- Closes the cup that holds a mower's blade motor, and raises and lowers it on a steel screw, Tr12 x 3, on the cup's axis.
- Datum: the cup's rim; z up.
- Cup: 70 mm outside, 64.8 mm bore; bosses for 2.9 mm screws on 38.5 mm radius, at 60, 180 and 300°.
- End stops on the screw: at the lowest setting a clip's face is at z -10, at the highest a collar's face is at z 4.5. This part must land on both.
- Height display: a glass tube, bore 5.6 mm at its narrowest, on 32 mm radius at 210°. Something must show in it at z 46.
- The motor ends at z -45; its warm air must get out upward.
- Load: an over-turned knob gives about 640 N on the thread.
- Room: up to z 5, except in the glass; radius 45 mm.
- No greasing in service. 20,000 a year.

An unlubricated nut on a steel screw suggests acetal, which slides well and takes a thread. Moulding the nut, the lid and the pointer as one piece saves two parts. The hole is cored and the Tr12 x 3 thread tapped afterwards.

The end stops fix the nut's length: from -10 to 4.5 mm is 14.5 mm, almost five turns. Each turn bears on about 50 mm², so 640 N gives 2.7 N/mm². Both stops meet the nut itself, so the 640 N stay in nut and screw, and only the knob's torque passes through the cap's plate and its screws.

The plate is 2.5 mm thick and has three ears for its screws. Three ribs, 6 mm deep, tie the nut to the rim, and a shallow spigot centres the cap in the cup. Between the ribs three wide windows let the warm air rise.

The pointer is a slim pin, 4.2 mm at its root and 3.3 at its tip, so it moves freely in the glass.

CAD program (build123d, mm):

```python
"""Cup cap. Spans the cup, is the nut of the height screw, and carries the pointer that shows the cutting height.
Here z = 0 is the plane of the mower's blades; the cup's rim, the brief's datum, lies at z = 127."""

import math
from build123d import *

CUT_LOW = 25
ADD, CUT_OUT = Mode.ADD, Mode.SUBTRACT
UP = (Align.CENTER, Align.CENTER, Align.MIN)


def slope(degrees):
    return math.tan(math.radians(degrees))


def polar(radius, degrees, x=0):
    return x + radius * math.cos(math.radians(degrees)), radius * math.sin(math.radians(degrees))


def peg(d, root, tip, mode=ADD, draft=0.6):
    """A boss or a cored hole at the current locations: d across at the height root, narrowing toward the height tip."""
    radii = (d / 2, d / 2 - abs(tip - root) * slope(draft))
    with Locations((0, 0, min(root, tip))):
        if draft:
            Cone(*(radii if tip > root else radii[::-1]), abs(tip - root), align=UP, mode=mode)
        else:
            Cylinder(d / 2, abs(tip - root), align=UP, mode=mode)


def rib(a, b, root, tip, thick=1.8, draft=0.6):
    """A straight rib from the point a to the point b of the plan."""
    a, b, less = Vector(a), Vector(b), 2 * abs(tip - root) * slope(draft)
    ends = [Wire.make_rect((b - a).length - g, thick - g, Plane((a + b) / 2 + Vector(0, 0, z), b - a, (0, 0, 1))) for z, g in ((root, 0), (tip, less))]
    return Solid.make_loft(ends, ruled=True)


CUP_D = 70
CUP_WALL = 2.6
CUP_TOP = 127
CUP_KEYS = (60, 180, 300)
CUP_KEY_R = 38.5
CUP_CAP_T, NUT_D, NUT_Z = 2.5, 18.2, (117, 131.5)
LEAD_D = 12
WELL_Z = 193
GAUGE_AT = polar(32, 210)
GAUGE_SEAT = WELL_Z + 2.6
GAUGE_LOW = GAUGE_SEAT + 2.4
CAP_WINDOW = (13, 27, 84)           # radii and angle of the windows by which the motor's warm air rises into the chassis
bore = LEAD_D
draft = 0

inner, outer, angle = CAP_WINDOW
with BuildSketch() as window:
    Polygon((0, 0), polar(2 * outer, -angle / 2), polar(2 * outer, angle / 2), align=None)
    Circle(outer, mode=Mode.INTERSECT)
    Circle(inner, mode=CUT_OUT)
    fillet(window.vertices(), 2)
with BuildPart() as part:
    with BuildSketch(Plane.XY.offset(CUP_TOP)):
        Circle(CUP_D / 2)
        with PolarLocations(0, len(CUP_KEYS)):
            add(window.sketch, mode=CUT_OUT)
        with Locations(*[polar(CUP_KEY_R - 1, a) for a in CUP_KEYS]):
            Circle(5.2)
        with Locations(*[polar(CUP_KEY_R, a) for a in CUP_KEYS]):
            Circle(1.6, mode=CUT_OUT)
    extrude(amount=CUP_CAP_T)
    peg(2 * (CUP_D / 2 - CUP_WALL) - 0.4, CUP_TOP, CUP_TOP - 2, draft=8)
    peg(2 * (CUP_D / 2 - CUP_WALL) - 4.6, CUP_TOP - 2, CUP_TOP, CUT_OUT)
    peg(NUT_D, CUP_TOP, NUT_Z[0])
    peg(NUT_D, CUP_TOP, NUT_Z[1])
    for angle in CUP_KEYS:
        add(rib(polar(NUT_D / 2 - 1, angle), polar(30.5, angle), CUP_TOP, CUP_TOP - 6))
    with Locations(GAUGE_AT):
        peg(4.2, CUP_TOP + 1, GAUGE_LOW - CUT_LOW)
    peg(bore, *NUT_Z, CUT_OUT, draft)

result = part.part
```
